Ahead of a driverless tractor hangs a sprung bumper. This part carries its contact strip across the full front.

- Two arms of 10 mm plate, at 190 mm each side of the centreline, hold it in 20.4 mm bores. The bores are 280 mm below the arms' pivot axis and 83 mm ahead of it. The axis is 385 mm above the floor.
- The tractor is 1,000 mm wide. The strip must cover that width and wrap both front corners.
- The strip is rubber, with a groove for 20 mm round bar, and is glued on.
- Its 4 mm lead leaves the strip 60 mm left of centre, toward the tractor.
- Scanners look out 150 mm above the floor; stay below them.
- Force before the arms reach their stop: 200 N, anywhere along the front.
- Rain and kicks. 150 a year.

Arms and strip both suit 20 mm round bar, so the hoop is one S235 rod, bent cold. From each arm it runs outward, turns forward through a half circle of 45 mm radius and crosses the front in one straight length, 90 mm ahead of the arms' bores. The strip follows it round both corners without a joint.

Over the bar it is 1,000 mm wide, as wide as the tractor. Its top is 115 mm above the floor, below the scanners' view.

If one side took the 200 N alone at the corner, 300 mm from its arm, the stress would be 76 N/mm² and the bar would give about 1 mm. The strip therefore moves with the arms.

The ends stop 10 mm inside the arms, which leaves room for a weld. A 6.6 mm hole lets the lead through.

The model, in build123d:

```python
"""Bumper hoop. x runs to the tractor's right from its centreline, y forward, with the arms' bores at y = 1500; z = 0 is the bar's axis, 105 above the floor."""

from build123d import *

X, Y, Z = Vector(1, 0, 0), Vector(0, 1, 0), Vector(0, 0, 1)
CLEAR = {3: 3.4, 4: 4.5, 5: 5.5, 6: 6.6, 8: 9, 10: 11, 12: 13.5, 16: 17.5}


def at(origin, z=Z, x=None):
    """A place: where a piece's origin lies, and where its z and x axes point."""
    z = Vector(z).normalized()
    return Plane(origin, x_dir=x if x is not None else Y if abs(z.X) > 0.9 else X, z_dir=z).location


BUMPER_X = 190
EDGE_CABLE_AT = (-60, 150)
BUMPER_D = 20
BUMPER_R = 45
BUMPER_Y = 1500
BUMPER_END_X = 490
BUMPER_FRONT_Y = BUMPER_Y + 2 * BUMPER_R
BUMPER_START_X = BUMPER_X - 15

turn_x = BUMPER_END_X - BUMPER_R
with BuildPart() as hoop:
    with BuildLine() as path:
        Line((BUMPER_START_X, BUMPER_Y), (turn_x, BUMPER_Y))
        RadiusArc((turn_x, BUMPER_Y), (BUMPER_END_X, BUMPER_Y + BUMPER_R), -BUMPER_R)
        RadiusArc((BUMPER_END_X, BUMPER_Y + BUMPER_R), (turn_x, BUMPER_FRONT_Y), -BUMPER_R)
        Line((turn_x, BUMPER_FRONT_Y), (0, BUMPER_FRONT_Y))
    with BuildSketch(Plane((BUMPER_START_X, BUMPER_Y, 0), z_dir=X)):
        Circle(BUMPER_D / 2)
    sweep(path=path.wire())
    mirror(about=Plane.YZ)
    with Locations(at((EDGE_CABLE_AT[0], BUMPER_FRONT_Y, 0), Y)):
        Cylinder(CLEAR[6] / 2, 2 * BUMPER_D, mode=Mode.SUBTRACT)

result = hoop.part
```
